When the locknut on a pedal spindle is tightened, it must not drag round the bearing cone beneath it. Design the washer that goes between them.

The spindle's tip has a 7.94 mm thread with one slot along it, 2.38 mm wide, its floor 2.77 mm from the axis, open at the tip. The cone's outer face is a 13 mm hexagon. The nut is 11 mm across flats, 12.7 mm across corners and 4 mm high, and takes about 8 N m. Between the cone's face and the end of the spindle there are 5.4 mm for washer and nut together. The washer has to slide along the thread to wherever the cone is set. It works in grease behind a cap; we use 300,000 a year.

A tab in the slot stops the washer turning, so the nut's friction ends there and doesn't reach the cone. The tab is 2 mm wide, which leaves 0.38 mm of play in the slot, and reaches in to a radius of 3.1 mm, 0.33 mm short of the slot's floor. The 8.25 mm hole slides over the thread.

Spring steel resists bruising at this small tab. At 0.91 mm thick, washer and nut take 4.9 of the 5.4 mm. The outside is 12.8 mm, so the nut's whole face bears on it.

One stroke of a compound die cuts hole and blank together, which keeps the tab true to the rim. The tab is more than twice as wide as the strip is thick, so the punch isn't weak there. Tumbling takes off the burrs, and the washer is then blackened.

The model, in FreeCAD:

```python
"""Keyed washer."""

import FreeCAD as App
import Part
from FreeCAD import Vector

WASHER_D, WASHER_HOLE, WASHER_T, TAB_W, TAB_R = 12.8, 8.25, 0.91, 2, 3.1

tab_l = WASHER_HOLE / 2 - TAB_R + 0.5

washer = Part.makeCylinder(WASHER_D / 2, WASHER_T).cut(
    Part.makeCylinder(WASHER_HOLE / 2, WASHER_T)
)
tab = Part.makeBox(tab_l, TAB_W, WASHER_T, Vector(-TAB_R - tab_l, -TAB_W / 2, 0))

result = washer.fuse(tab).removeSplitter()
Part.show(result)
```
